Rubber flaps close the front and the rear of a mower deck, so that the knives don't throw stones out. Each flap must be held along its whole top edge, not just at its bolts, or stones will tear it out. Design the part that holds it.

Take the bolt line as datum. Four M6 bolts stand at 115 and 345 mm on both sides of the middle. The deck's lip is 4 mm steel, 754 mm wide, and its lower edge is 24 mm below the line. The flap lies on the lip's outside. It is 5 mm thick and 770 mm wide, and reaches from 13 mm above the line to 52 mm below it; its lower part must stay free to swing.

Flaps wear and are replaced in the field. Wet grass and grit are constant. There are two flaps in a machine, 600 a year in all.

Four bolt heads alone would hold the rubber at four points, 230 mm apart. A steel strip on the outside is to spread their clamping along the edge, and also serves as the washer for all four.

It is as long as the flap, 770 mm, so no corner of rubber can peel back. It is 26 mm high, 13 on each side of the bolt line. Its upper edge is level with the rubber's, and its lower edge ends 11 mm above the lip's, so the free part can swing outward.

A flat strip, 2 mm thick, is too limp. The lip only backs the rubber; between the bolts the strip must press by its own stiffness. On rubber of about 5 MPa, a bolt's clamping reaches some 65 mm along a flat strip, so about 100 mm in the middle of each 230 mm gap isn't squeezed, and stones can work the rubber loose there. So the strip has a flange along its upper edge, folded outward and 15 mm deep over all. In the same 2 mm S235 that makes it nearly 80 times as stiff, and the clamping then reaches some 190 mm, well past the middle of a gap at 115 mm. The flange's underside is 11 mm above the bolt line, so a socket still goes on the bolt heads. The blank is laser-cut with four holes of 6.6 mm, and needs this one bend. The corners are rounded by 3 mm for the hands that change the flap. The strip comes off with every flap, so it is zinc plated by itself and not welded or coated with the deck.

The part in CadQuery (millimetres):

```python
"""Flap strip. The bolt line lies at y = 120, its height above the ground at the middle of the deck's lift; z = 0 is the face on the rubber."""

import cadquery as cq

SPIGOT_L = 4
HUB_L = 30
SKIN = 2
CUT_LOW = 35
CUT_HIGH = 125
CUT_Z = (CUT_LOW + CUT_HIGH) / 2
KNIFE_T = 5
KNIFE_STEP = 14
CARRIER_Z, CARRIER_T = CUT_Z + KNIFE_STEP + KNIFE_T + 1, 10
HOUSING_Z = CARRIER_Z + CARRIER_T + HUB_L
DECK_Z = HOUSING_Z + SPIGOT_L
FLAP_W = 770
FLAP_BOLTS = (-345, -115, 115, 345)
FLAP_Z = DECK_Z - 24
STRIP_FLANGE = 15  # depth over all; it lets the strip press between the bolts
CLEAR = {3: 3.4, 4: 4.5, 5: 5.5, 6: 6.6, 8: 9, 10: 11, 12: 13.5, 14: 15.5, 16: 17.5, 20: 21}

low = FLAP_Z - 13
top = FLAP_Z + 13
strip = (
    cq.Workplane("YZ")
    .polyline([
        (low, 0),
        (top, 0),
        (top, STRIP_FLANGE),
        (top - SKIN, STRIP_FLANGE),
        (top - SKIN, SKIN),
        (low, SKIN),
    ])
    .close()
    .extrude(FLAP_W / 2, both=True)
)
for at, r in (((0, top - SKIN, SKIN), SKIN), ((0, top, 0), 2 * SKIN)):  # the bend, inside and outside
    strip = strip.edges("|X").edges(cq.selectors.NearestToPointSelector(at)).fillet(r)
strip = strip.edges("|Z").edges("<Y").fillet(3)  # the lower corners
strip = strip.edges("|Y").edges(">Z").fillet(3)  # the flange's corners
strip = strip.cut(
    cq.Workplane("XY")
    .pushPoints([(x, FLAP_Z) for x in FLAP_BOLTS])
    .circle(CLEAR[6] / 2)
    .extrude(SKIN)
)

result = strip
```
